- Holds two parallel plates at a fixed distance. It is used in the sprung rockers of a small catamaran and between the cheeks of its cable reel.
- The plates' inner faces are 210 mm apart.
- Plates are aluminium, 6 mm thick in the rocker and 4 mm in the reel, each with a 9 mm hole on the stay's axis.
- M8 x 20 stainless screws come in from outside.
- The plates must stay parallel and not spread or close.
- Only the reel's aft cheek is bolted to its stand. Four stays carry the front cheek and its share of the drum: about 95 N of weight and up to 175 N of the tether's pull, 270 N together, across their axes.
- The reel's drum turns 35 mm from the stay's axis.
- Salt spray.
- 120 a year.

In the rocker this is a spacer in tension or compression; in the reel it also bends. Each of the four stays there takes 68 N, which even on the full lever of 210 mm makes 14 N m. At the threaded end, with a section modulus of 377 mm³, that is 38 MPa, far below the 240 MPa yield of 6061-T6. To keep that end shut on its plate the screw must clamp with 5.7 kN; tightened to 15 N m, an M8 gives about 9 kN. So a plain round bar does the job. It is turned from 16 mm 6061-T6, which matches the aluminium plates and avoids a galvanic pair with them. The stainless screws do form one with it, so they go in with threadlocker, which fills the threads and keeps salt water out.

The length of 210 mm between the faced ends sets the gap. Both ends are tapped M8, 18 mm deep. The screws reach 14 mm in through the thicker plate and 16 mm through the thinner, so neither bottoms.

A diameter of 16 mm leaves 4 mm of wall round the thread. After the 0.8 mm chamfer, each end still bears on a ring from 9 to 14.4 mm, about 99 mm². One length serves rocker and reel, which makes a single batch of 120.

CAD program (OpenSCAD, mm):

```openscad
// Stay. Spaces the rocker's sides, and the reel's cheeks.

$fn = 96;

ROCKER_W = 210;
STAY_D = 16;
PITCH = 1.25;      // M8
TAP_DRILL = 6.8;   // M8
BOTH = [-1, 1];
eps = 0.01;

d = STAY_D;
length = ROCKER_W;
thread = 8;
edge = 0.8;

// A hole down from the origin.
module hole(d, depth) {
    translate([0, 0, -depth])
        cylinder(d = d, h = depth + eps);
}

// Blind threads, drilled three pitches deeper.
module tapped(d, depth) {
    hole(d, depth);
    hole(TAP_DRILL, depth + 3 * PITCH);
}

// A round bar with chamfered ends.
module bar(d, length, edge) {
    hull() {
        cylinder(d = d, h = length - 2 * edge, center = true);
        cylinder(d = d - 2 * edge, h = length, center = true);
    }
}

difference() {
    bar(d, length, edge);
    for (s = BOTH)
        rotate([s > 0 ? 0 : 180, 0, 0])
            translate([0, 0, length / 2])
                tapped(thread, 2.25 * thread);
}
```
